Owners of a wheeled marking robot can hang an accessory outside either wheel. This piece gives the accessory its screw point on the frame.

- Frame: a level 25 mm aluminium tube, running fore and aft just outside the wheel. Its axis is the datum.
- Screw: one M6, axis crosswise and level, 33 mm below the datum.
- The accessory's plate seats on an upright plane 7 mm inboard of the datum, facing outwards.
- The wheel turns 30 mm inboard of the datum; screw and piece must stay clear of it.
- Load at the screw: 90 N in any direction, bumps included. The accessory also rests on the tube, so no moment arrives here.
- Outdoors, with mud and wet grass.
- 600 a year, one for each side.

A flat plate under the tube is enough, so this is a laser-cut tab of 6 mm aluminium 6061-T6, welded to the frame and coated with it.

The tab is 42 mm wide. It rises 22.6 mm from the hole to the tube's underside, where the top edge of its outer face meets the round surface. The inner face lies just outside the tube and leaves a groove for the weld. With its outer face on the accessory's plane, the tab reaches 13 mm inboard of the tube's axis, which leaves 17 mm to the wheel for the screw's end.

The worst load is sideways: 90 N × 22.6 mm on a section of 42 × 6 mm gives 8 MPa at the weld. The hole is 6.6 mm, with 12 mm of plate below its centre. The lower corners have a 9 mm radius, so that they don't catch grass or hands.

The model, in CadQuery:

```python
"""Mount tab. Takes the side mount for a tool outside the wheel.
The origin is the hole's centre on the inner face; y is up and z points outwards. The frame tube's axis lies at y = 33, z = 13."""

from math import sqrt
import cadquery as cq

TUBE_D = 25
BEND_R = 63
TUBE_Z = 235
TAB_T = 6
TAB_R = 9
MOUNT_Z = 202
MOUNT_W = 42
MOUNT_DROP = 12
HUB_HALF = 50  # from the wheel's middle, which lies BEND_R inboard of the tube's axis, to the tab's inner face
TAB_TOP = TUBE_Z - sqrt((TUBE_D / 2) ** 2 - (BEND_R - HUB_HALF - TAB_T) ** 2)


tab = (
    cq.Workplane("XY", origin=(0, -MOUNT_DROP, 0))
    .box(MOUNT_W, TAB_TOP - MOUNT_Z + MOUNT_DROP, TAB_T, centered=(True, False, False))
    .faces("<Y")
    .edges("|Z")
    .fillet(TAB_R)
    .faces(">Z")
    .workplane(origin=(0, 0, 0))
    .hole(6.6)
)

result = tab
```
